In a hollow robot wrist, this housing turns on the bend axis (y) and carries the twist drive (axis z, tool downward). Datum: where the axes cross, in mm.

- Bend reducer's output at y = -38: 54 diameter, twelve M3 threads on a 40 circle.
- Twist reducer seated at z = -91: body 74 diameter, reaching 25.5 up; twelve M3 on an 84 circle.
- A pair of mitre gears, 50 across, meets at the datum. They go in from +y and -z, and run in grease.
- The cross shaft's bearing, 19 × 5, has its outer face at y = -36.5.
- A torch tube hangs from the top at z = 42: collar 36 × 2, body 33. A cable coupling above it needs M4 at y = ±23.5.
- Bend torque 22 N m, 43 at peak; 6 kg of tool. Every gram loads the arm.
- 60 a year.

Everything here depends on two bores crossing at right angles, since the mitre gears run on them. One housing that holds both keeps that relation in a single piece. It is A356 for low weight, sand cast on one core, then milled from four sides; the two dots that mark the axes' zeros are drilled from a fifth, +x.

The gear room is bored to 54 mm from the +y side, about 2 mm clear of the gear on that axis. That mouth is also the way in for one of the gears, the bend reducer's screws and the grease, and a cap on four M3 screws closes it. The bore stops at a floor 7.5 mm thick, which takes the bend reducer's twelve screws from inside and holds the cross shaft's bearing.

Below, the body widens to a barrel 94 mm across, enough for the twist reducer's screws outside its 74 mm body. The top is flat at 42 mm, with a 38 mm recess for the tube's collar and a close bore that holds its 33 mm body upright.

On the -x side the housing ends with the barrel, at x = -47: a solid lobe there, out to x = -88, would add about 270 g and hold nothing. The neck above the barrel does without it: at its thinnest, 3 mm round the 53 mm bore, the peak of 43 N m bends it at about 6 N/mm².

The part in CadQuery (millimetres):

```python
"""Wrist housing."""

import math
import cadquery as cq

WRIST_DROP = 122
BEAM_IN = -58
WRIST_FLOOR = -30.5
WRIST_FAR = 30
WRIST_TOP = 42
WRIST_CAP_PCD = 62
WRIST_ROOM = 54
TOOL_FLANGE = (66, 12)
COUPLING = (30, 48)
COUPLING_SCREWS = [(0, -23.5), (0, 23.5)]
MARK = (2.5, 4)  # a pair of drilled dots meets at the zero of each axis
STOCK, PILOT = 3, 3  # machining stock, depth of pilots
WAVE = {"bend": dict(od=84, flange=7, pcd=74, screw=3, body=64, depth=28.5, out=20, length=56.5, bore=19, shaft=24, out_d=54, out_pcd=40, out_n=12, out_m=3, in_d=32, in_pcd=25.5),
        "twist": dict(od=95, flange=8, pcd=84, screw=3, body=74, depth=25.5, out=19, length=51.5, bore=21, shaft=26, out_d=62, out_pcd=46, out_n=8, out_m=4, in_d=34, in_pcd=27.5)}
CROSS_BEARING = (10, 19, 5)
PRESS = 0.02  # interference of dowels and bearing rings
CLEAR = {3: 3.4, 4: 4.5, 5: 5.5, 6: 6.6, 8: 9, 10: 11, 12: 13.5, 16: 18}

BEND_OUT = BEAM_IN + WAVE["bend"]["out"]
TWIST_SEAT = -WRIST_DROP + TOOL_FLANGE[1] + WAVE["twist"]["out"]
GUIDE_COLLAR = (36, 2)
GUIDE_CUP = (33, COUPLING[1] + 1, 4)  # body of the torch tube, whose top takes the coupling: diameter, depth, floor
CROSS_BEARING_Y = BEND_OUT + 1.5  # outer face of the cross shaft's bearing in this housing


def turned_y(profile):
    """Revolves (radius, y) points about the Y axis."""
    return cq.Workplane("XY").polyline(profile).close().revolve(360, (0, 0, 0), (0, 1, 0))


def turned_z(profile):
    """Revolves (radius, z) points about the Z axis."""
    return cq.Workplane("XZ").polyline(profile).close().revolve(360, (0, 0, 0), (0, 1, 0))


def coupling_flange(grow=0):
    """The convex outline round the hub and its two screw ears, from z = 20 to the top."""
    at = COUPLING_SCREWS[1][1]
    ear = 5 + grow
    hub = GUIDE_COLLAR[0] / 2 + 2 + grow
    tilt = math.asin((hub - ear) / at)
    hub_x, hub_y = hub * math.cos(tilt), hub * math.sin(tilt)
    ear_x, ear_y = ear * math.cos(tilt), at + ear * math.sin(tilt)
    return (
        cq.Workplane("XY", origin=(0, 0, 20))
        .moveTo(hub_x, -hub_y)
        .threePointArc((hub, 0), (hub_x, hub_y))
        .lineTo(ear_x, ear_y)
        .threePointArc((0, at + ear), (-ear_x, ear_y))
        .lineTo(-hub_x, hub_y)
        .threePointArc((-hub, 0), (-hub_x, -hub_y))
        .lineTo(-ear_x, -ear_y)
        .threePointArc((0, -at - ear), (ear_x, -ear_y))
        .close()
        .extrude(WRIST_TOP - 20)
    )


def zero_mark(x, y, z):
    return cq.Workplane("YZ", origin=(x, y, z)).circle(MARK[0] / 2).extrude(-MARK[1])


# outer skin
bend_stock = BEND_OUT - PILOT - STOCK
wrist = (
    turned_y([(0, bend_stock), (37, bend_stock), (39.5, -30), (39.5, 4), (35.5, WRIST_FAR + STOCK), (0, WRIST_FAR + STOCK)])
    .union(turned_z([(0, TWIST_SEAT), (47, TWIST_SEAT), (47, -66), (44, -58), (34, -48), (28, -20), (0, -20)]))
    .union(coupling_flange(1))
)

# seat of the twist unit and the room above it
unit = WAVE["twist"]
body_r = unit["body"] / 2
body_end = TWIST_SEAT + unit["depth"] + 1
throat_r = (WRIST_ROOM - 1) / 2
wrist = wrist.cut(turned_z([
    (0, TWIST_SEAT),
    (body_r + 0.5, TWIST_SEAT),
    (body_r, TWIST_SEAT + 0.5),
    (body_r, body_end),
    (throat_r, body_end),
    (throat_r, -15),
    (0, -15),
]))

# seat of the guide's collar and cup
collar_r = GUIDE_COLLAR[0] / 2 + 1
collar_z = WRIST_TOP - GUIDE_COLLAR[1]
cup_r = (GUIDE_CUP[0] + 0.02) / 2
wrist = wrist.cut(turned_z([
    (0, WRIST_TOP),
    (collar_r, WRIST_TOP),
    (collar_r, collar_z),
    (cup_r + 0.3, collar_z),
    (cup_r, collar_z - 0.3),
    (cup_r, collar_z - 24),
    (0, collar_z - 24),
]))

# along the bend axis: machined faces, pilot, cross bearing and room
pilot_r = WAVE["bend"]["out_d"] / 2
shaft_r = WAVE["bend"]["shaft"] / 2 + 1
bearing_r = (CROSS_BEARING[1] - PRESS) / 2
bearing_end = CROSS_BEARING_Y + CROSS_BEARING[2]
wrist = wrist.cut(turned_y([
    (0, bend_stock - 1),
    (41, bend_stock - 1),
    (41, BEND_OUT - PILOT),
    (pilot_r + 0.5, BEND_OUT - PILOT),
    (pilot_r, BEND_OUT - PILOT + 0.5),
    (pilot_r, BEND_OUT),
    (shaft_r, BEND_OUT),
    (shaft_r, CROSS_BEARING_Y),
    (bearing_r + 0.3, CROSS_BEARING_Y),
    (bearing_r, CROSS_BEARING_Y + 0.3),
    (bearing_r, bearing_end),
    (7.5, bearing_end),
    (7.5, WRIST_FLOOR),
    (WRIST_ROOM / 2, WRIST_FLOOR),
    (WRIST_ROOM / 2, WRIST_FAR),
    (37, WRIST_FAR),
    (37, WRIST_FAR + STOCK + 1),
    (0, WRIST_FAR + STOCK + 1),
]))

# screw holes
twist_screws = (
    cq.Workplane("XY", origin=(0, 0, TWIST_SEAT))
    .polarArray(unit["pcd"] / 2, 15, 360, 12)
    .circle(3 / 2)
    .extrude(10)
)
coupling_screws = (
    cq.Workplane("XY", origin=(0, 0, WRIST_TOP))
    .pushPoints(COUPLING_SCREWS)
    .circle(4 / 2)
    .extrude(-12)
)
bend_screws = (
    cq.Workplane("XZ", origin=(0, WRIST_FLOOR, 0))
    .polarArray(WAVE["bend"]["out_pcd"] / 2, 180 / WAVE["bend"]["out_n"], 360, WAVE["bend"]["out_n"])
    .circle(CLEAR[3] / 2)
    .extrude(10)
)
cap_screws = (
    cq.Workplane("XZ", origin=(0, WRIST_FAR, 0))
    .polarArray(WRIST_CAP_PCD / 2, 45, 360, 4)
    .circle(3 / 2)
    .extrude(8)
)
wrist = wrist.cut(twist_screws).cut(coupling_screws).cut(bend_screws).cut(cap_screws)

wrist = wrist.cut(zero_mark(41, BEND_OUT + 8, 0)).cut(zero_mark(48.5, 0, TWIST_SEAT + 4))

result = wrist
```
